Plates and glasses slide and rattle on a serving robot's plastic shelves when it brakes at 1.25 m/s² or crosses a floor edge. Each shelf needs a loose liner.

- The shelf's flat floor is 441.5 mm long and 380.5 mm wide. Corner radii are 140 mm at the front and 180 mm at the rear.
- The rim slopes up and outward at 45 degrees from the floor's edge, 6 mm high.
- Load: up to 10 kg of crockery, some of it hot.
- Staff lift it out and wash it every day, so nothing may hold it down.
- It touches dishes and spilled food.
- Three per robot, 9,000 a year.

Grip, heat and daily washing all point to silicone. Because it touches food, I specify a food-contact grade of sheet, not a general industrial one. The shape is flat, so I cut it from 2 mm sheet on a steel-rule die; a mould would add nothing.

Braking at 1.25 m/s² needs a friction of only 1.25 / 9.81 = 0.13 under a plate, which rubber gives easily when dry. At 2 mm the mat damps rattle, and the shelf's rim still stands 4 mm above it to catch a sliding glass or a spill.

It is 435 × 374 mm, which leaves about 3.25 mm to the rim all round. The rim itself then keeps the mat in place to within that gap, with no glue or studs, and the sloping sides guide it in. Because the front and rear corners differ, it fits only one way round.

The gap is there for heat. Silicone grows by about 0.03% per kelvin, so a mat 40 K warmer from the wash or from hot plates is 435 × 0.0003 × 40 = 5.2 mm longer. A close fit, with 0.35 mm all round, would leave only 0.7 mm of room for that, about 4.5 mm too little: the mat would climb the rim or bulge under the glasses. Of the 3.25 mm, 2.6 mm is for growth at each end, and the rest for cutting tolerance.

The model, in OpenSCAD:

```openscad
// Mat, die-cut from food-contact silicone sheet.

$fn = 360;

TRAY_FRONT = 240;
TRAY_BACK = -222;
TRAY_Y = 200.5;
TRAY_CORNER = 150;
TRAY_BACK_CORNER = 190;
MAT_T = 2;
MAT_INSET = 13.5;  // leaves 3.25 to the rim, for the silicone's growth when warm

module tray_plan(inset = 0) {
    hull()
        for (side = [-1, 1]) {
            translate([TRAY_BACK + TRAY_BACK_CORNER, side * (TRAY_Y - TRAY_BACK_CORNER)])
                circle(r = TRAY_BACK_CORNER - inset);
            translate([TRAY_FRONT - TRAY_CORNER, side * (TRAY_Y - TRAY_CORNER)])
                circle(r = TRAY_CORNER - inset);
        }
}

module mat() {
    linear_extrude(height = MAT_T)
        tray_plan(MAT_INSET);
}

mat();
```
